This part steers and carries one front wheel of a 207 kg robot. 60 a year.

Origin: where the upright kingpin axis crosses the wheel's axis. The wheel's middle is 85 mm outboard.

- Kingpin: 16 mm, in two bronze bushes of 20 mm outside diameter with 2 mm flanges. The fork's inner faces are at +34 and −26 mm. Allow a 2 mm shim and 0.25 mm of play below.
- Steering arm: 8 mm plate on top, under the upper flange, with two M8 at 27 mm outboard, ±11 mm.
- Brake plate: 6 mm thick, on an upright face 36 mm outboard, with a 32.3 mm centre hole and four M6 at ±10 mm up and ±23 mm across.
- Wheel bearings: two 6204 (20 x 47 x 14) with a 26 mm spacer between, from 49 to 103 mm outboard, held by a 2.5 mm washer and an M16 lock nut.

Kerb knocks: 1.8 kN upward at the wheel's middle together with 600 N sideways at the ground, 210 mm below. Wet, salty roads.

The bearings fix the stub at 20 mm, so the load decides the steel. At the shoulder, 36 mm inboard of the wheel's middle, 1,800 × 36 + 600 × 210 gives 191 Nm, or 243 MPa. Mild steel would yield; 42CrMo4, quenched and tempered, yields at 650 MPa and has ample margin.

This stress is highest just where the bearing seat meets the shoulder. A sharp corner there would at least treble it, to 3 × 243 = 730 MPa; that is past yield, and repeated knocks could crack the stub. So the corner has a 0.8 mm radius, which the 6204's inner ring clears, its own corner being at least 1 mm; the peak is then about 2.3 × 243 = 560 MPa, still below yield.

The steel doesn't stand salt, though: bare or blackened, it rusts. So its open faces are painted after machining. The bore, spigot, bearing seat, shoulder's end, threads and the faces under arm, brake plate and lower flange are masked, as paint would spoil their fit.

Nearly everything lies round the wheel's axis, so the piece is turned from bar in one with its stub: a 64 mm body, a 32 mm spigot that centres the brake plate, a 28 mm shoulder for the inner ring, the bearing seat, a thread relief and the M16 thread.

Milling adds the rest. The top flat at +24 mm takes the arm and flange: 24 + 8 + 2 = 34. The lower flat at −21.75 mm leaves room for flange, shim and play: 21.75 + 2 + 2 + 0.25 = 26. One straight 20 mm bore takes both bushes in line. The arm's M8 threads are 14 mm deep, the brake plate's M6 threads 12 mm.

The part in build123d (millimetres):

```python
"""Knuckle. Stub axle along z, kingpin along x; the seats take two 6204 bearings. Its open faces are painted."""

from build123d import *

SIDES = (1, -1)  # up, down
X = Vector(1, 0, 0)
Z = Vector(0, 0, 1)
WHEEL_X = 340
BUSH_D = 20
SHIM_T = 2
END_PLAY = 0.25
KINGPIN_X = 255
KNUCKLE_H = 48
KNUCKLE_D = 64
KNUCKLE_FLATS = {1: KNUCKLE_H / 2, -1: KNUCKLE_H / 2 - END_PLAY - SHIM_T}
BEARING_W = 14
SPACER_L = 26
HUB_SEAT = 18  # outer face of the outer bearing, from the wheel's middle
HUB_BACK = HUB_SEAT - 2 * BEARING_W - SPACER_L
STUB_SEAT = WHEEL_X - KINGPIN_X + HUB_SEAT
KNUCKLE_BODY, KNUCKLE_RELIEF = (-18, 36), (6.5, STUB_SEAT - 1, STUB_SEAT + 3)
BRAKE_PLATE_T = 6
SEAT_FILLET = 0.8  # where the bearing seat meets its shoulder; a 6204's inner ring clears up to 1
ADD, CUT = Mode.ADD, Mode.SUBTRACT


def at(x, y, z, way=Z, across=None):
    """A place whose z axis points along way; for a screw, out of the work."""
    way = Vector(way).normalized()
    across = across or (X if abs(way.Z) > 0.99 else Z - way * way.Z)
    return Location(Plane((x, y, z), x_dir=across, z_dir=way))


def sunk(places, depth):
    """The same places, deeper in the work."""
    return [place * Pos(0, 0, -depth) for place in places]


def block(x0, x1, y0, y1, z0, z1, r=0, mode=ADD):
    """A rectangle with corners of radius r, extruded from z0 to z1."""
    with BuildSketch(Plane.XY.offset(z0)) as sketch:
        with Locations(((x0 + x1) / 2, (y0 + y1) / 2)):
            RectangleRounded(abs(x1 - x0), abs(y1 - y0), r) if r else Rectangle(abs(x1 - x0), abs(y1 - y0))
    extrude(sketch.sketch, z1 - z0, mode=mode)


def turned(profile, place=Location(), mode=ADD):
    """A profile (radius, z), revolved about the place's z axis."""
    with BuildSketch(Plane(place * Plane.XZ.location)) as sketch:
        Polygon(*profile, align=None)
    revolve(sketch.sketch, Axis(place.position, Plane(place).z_dir), mode=mode)


def holes(places, d, depth, home=Location(), point=False):
    """Holes into the work at the places; home is where the piece stands, and a blind hole ends in the drill's point."""
    tip = 0.3 * d if point else 0
    outline = Face(Wire.make_polygon([(0, 0, 0.5), (d / 2, 0, 0.5), (d / 2, 0, -depth), (0, 0, -depth - tip)]))
    drill = Solid.revolve(outline, 360, Axis.Z)
    add([home.inverse() * place * drill for place in places], mode=CUT)


def tapped(places, m, depth, home=Location()):
    """Blind threads, with the tap drill's run-out under them."""
    pitch = {3: 0.5, 4: 0.7, 5: 0.8, 6: 1, 8: 1.25, 10: 1.5}[m]
    holes(places, m, depth, home)
    holes(places, {8: 6.8}.get(m, m - pitch), depth + 3 * pitch, home, point=True)


ENDS = (-1, 1)  # the two ways across
CORNERS = [(s, e) for e in ENDS for s in SIDES]
ARM_SCREWS = [(27, -11), (27, 11)]
BRAKE_PLATE_SCREWS = [Pos(s * 10, e * 23, 0) for s, e in CORNERS]

back, end, body, (low, high), (root, neck, start) = STUB_SEAT - HUB_SEAT + HUB_BACK, STUB_SEAT + 24, KNUCKLE_D / 2, KNUCKLE_BODY, KNUCKLE_RELIEF
with BuildPart() as part:
    turned([(0, low), (body - 1, low), (body, low + 1), (body, high - 1), (body - 1, high), (16, high), (16, high + BRAKE_PLATE_T),
            (14, high + BRAKE_PLATE_T + 2), (14, back), (10, back), (10, neck - 0.5), (9.5, neck), (root, neck), (root, start), (8, start), (8, end - 1.5), (6.5, end), (0, end)])
    shoulder = part.edges().filter_by(GeomType.CIRCLE).filter_by_position(Axis.Z, back - 0.1, back + 0.1)
    fillet(shoulder.sort_by(SortBy.RADIUS)[0], SEAT_FILLET)  # its inner corner, where the stub bends most
    for s, flat in KNUCKLE_FLATS.items():
        block(s * flat, s * body, -body, body, low, high, mode=CUT)
    holes([at(KNUCKLE_H / 2, 0, 0, X)], BUSH_D, KNUCKLE_H + 1)
    tapped([at(KNUCKLE_H / 2, y, x, X) for x, y in ARM_SCREWS], 8, 14)
    tapped(sunk(BRAKE_PLATE_SCREWS, -high), 6, 12)

result = part.part
```
